The top of a bedroom chest is a 28 mm thick panel with raw plywood and softwood showing at its edges. Its right edge, 423 mm long from the front corner to the chest's back, needs a decorative cover that is glued on. At the front corner it meets a strip of the same profile that covers the front edge, at 90°, and the profile must run round the corner without showing end grain; at the rear it ends flush with the panel. The panel is 886 mm wide, and an equal cover goes on the left; the width over both must stay below 920 mm. People brush past this edge and lift the chest by it. 2,000 are made each year.

Solid ash stands up to knocks and lifting, and a moulder gives the same profile on every strip. The piece is stained dark and lacquered, with its back left bare for glue.

It is 28 mm high, to cover the panel's whole edge, and 7 mm thick, which brings the top to 900 mm. The face is rounded to 4 mm at its upper and lower corners, so it is kind to hands. Below it, a 6 mm high bead is set back 2 mm and bulges 1 mm. The step throws a shadow that makes the top look thinner.

The front end is mitred at 45°, so the profile turns the corner and no end grain shows. The glued face is 423 mm long and the outer face 430 mm. The rear end is cut square, flush with the panel.

The part in CadQuery (millimetres):

```python
"""Right edging, seen from the chest's right: its front end is on the left (-x), and x = 0 is the middle of the glued face."""

import cadquery as cq

DEPTH = 430
TOP_T, TOP_NOSE = 28, 6
EDGING_T, EDGING_R, BEAD_H, BEAD_SET, BEAD_RISE = 7, 4, 6, 2, 1
HANDS = (-1, 1)  # left, right
REAR_Y = DEPTH - TOP_NOSE
TOP_Y = EDGING_T - TOP_NOSE


def edging(length, mitred):
    """A rounded face over a bead, toward -y. length is that of the glued face."""
    strip = (
        cq.Workplane("YZ")
        .moveTo(BEAD_SET - EDGING_T, 0)
        .threePointArc((BEAD_SET - EDGING_T - BEAD_RISE, BEAD_H / 2), (BEAD_SET - EDGING_T, BEAD_H))
        .lineTo(-EDGING_T, BEAD_H + BEAD_SET)
        .lineTo(-EDGING_T, TOP_T)
        .lineTo(0, TOP_T)
        .lineTo(0, 0)
        .close()
        .extrude(length / 2 + 2 * EDGING_T, both=True)
        .edges("|X")
        .edges("<Y")
        .fillet(EDGING_R)
    )
    left, right = [(s, s in mitred) for s in HANDS]
    front, back = -2 * EDGING_T, EDGING_T
    corners = [(left, back), (left, front), (right, front), (right, back)]
    plan = [(s * (length / 2 - mitre * y), y) for (s, mitre), y in corners]
    return strip.intersect(cq.Workplane("XY").polyline(plan).close().extrude(2 * TOP_T, both=True))


RIGHT_EDGING = (REAR_Y - TOP_Y, [-1])

result = edging(*RIGHT_EDGING)
```
